A screwed collar locks each folding arm of a quadcopter, and must not work loose in flight. A sprung catch on the arm blocks it. From the joint's face, x points outward; y is the distance sideways from the arm's axis.

- Collar: 48 mm across, front rim at x = 9. Its twelve notches are 7 mm long, 1.6 mm deep and 4.4 mm wide at the floor, with one square side and one ramp. To open, it unscrews and slides away inward.
- Pivot: an upright 2.5 mm pin, 16 mm long, at x = 20, y = 24.5, in a lug 8 mm wide.
- The lug stops the catch at y = 28.2 when shut, and at y = 22.5 near x = 40 when open.
- Spring: 4.5 mm across, at x = 32.5, from y = 20.5 to 29.2, about 9 N.
- It must hold against 2 N m of loosening torque, let the collar tighten, and open by thumb.
- 800 a year, for outdoor use.

I make the catch a rocker: pressing its tail lifts the tooth. Its side outline is milled from a 6061 block, 61 mm long and 16 mm wide; the channel, tooth and spring seat follow from the inner side.

The tooth is 4 mm wide and reaches y = 22.7, which is 1.3 mm into the collar. At that radius 2 N m pushes with 88 N. The tooth's root is 4 x 8.5 mm, so the shear is only 2.6 MPa. Its inward end slopes, so a returning collar lifts it.

An 8.2 mm channel straddles the lug and leaves two cheeks of 3.9 mm on the pin. The channel's floor rests on the lug when shut.

A heel under the tail meets the lug after 8 degrees. That lifts even the outer end of the tooth's flat by 1.8 mm, enough to clear the collar. The nose runs on over the collar, 0.8 mm clear.

The part in build123d (millimetres):

```python
"""Catch."""

import math
from build123d import *

UP = (Align.CENTER, Align.CENTER, Align.MIN)
EAR_X0 = 11
LUG_W = 8
LUG_STEPS = [(15, 28.2), (24, 27), (41, 22.5)]  # each step's end and height: rest, pivot, spring seat
CATCH_X, CATCH_Y, CATCH_PIN_D = 20, 24.5, 2.5
CATCH_W, CATCH_TOP, CATCH_NOSE, CATCH_KNEE, CATCH_TAIL, CATCH_LIFT = 16, 30.5, -21, 5, 40, 8
NOSE_Y, TOOTH_X, TOOTH_W, TOOTH_Y = 24.8, (0.5, 4, 7.2, 9), 4, 22.7  # the tooth's lead-in, flat and back
SPRING_X = 32.5
SPRING_SEAT = 5
SPRING_Y1 = 29.2
CATCH_CHANNEL = (9.3, 36.5, LUG_W + 0.2, 1.6)  # start, end, width and corner


def facing(origin, way):
    """A place whose z points that way."""
    return Plane(origin, z_dir=way).location


def catch_heel():
    """Height of the tail's heel, which meets the spring seat when the tooth is lifted clear."""
    turn = math.radians(CATCH_LIFT)
    return CATCH_Y + (LUG_STEPS[2][1] - CATCH_Y + (CATCH_TAIL - CATCH_X) * math.sin(turn)) / math.cos(turn)


under, cheek = LUG_STEPS[0][1], CATCH_Y - 2.2
with BuildPart() as catch:
    with BuildSketch() as side:
        Polygon((CATCH_NOSE, NOSE_Y), *zip(TOOTH_X, (NOSE_Y, TOOTH_Y, TOOTH_Y, NOSE_Y)), (EAR_X0 + 1, NOSE_Y), (CATCH_X - 5, NOSE_Y - 1),
                (CATCH_X - 2, cheek), (CATCH_X + 2, cheek), (CATCH_X + 7, catch_heel()), (CATCH_TAIL, catch_heel()), (CATCH_TAIL, CATCH_TOP - 1), (CATCH_TAIL - 1, CATCH_TOP),
                (CATCH_KNEE, CATCH_TOP), (CATCH_NOSE + 1, NOSE_Y + 2.2), (CATCH_NOSE, NOSE_Y + 1.2), align=None)
        with Locations((CATCH_X, CATCH_Y)):
            Circle(CATCH_PIN_D / 2 + 0.05, mode=Mode.SUBTRACT)
    extrude(amount=CATCH_W / 2, both=True)
    with Locations(*[(TOOTH_X[0], NOSE_Y, side * (TOOTH_W + CATCH_W) / 2) for side in (-1, 1)]):
        Box(TOOTH_X[-1] - TOOTH_X[0], 4, CATCH_W, align=(Align.MIN, Align.MAX, Align.CENTER), mode=Mode.SUBTRACT)
    with BuildSketch(Plane.XZ.offset(-under)):
        start, end, width, corner = CATCH_CHANNEL
        with Locations((start, 0)):
            RectangleRounded(end - start, width, corner, align=(Align.MIN, Align.CENTER))
    extrude(amount=8, mode=Mode.SUBTRACT)
    with Locations(facing((SPRING_X, SPRING_Y1, 0), (0, -1, 0))):
        Cylinder(SPRING_SEAT / 2, 2, align=UP, mode=Mode.SUBTRACT)

result = catch.part
```
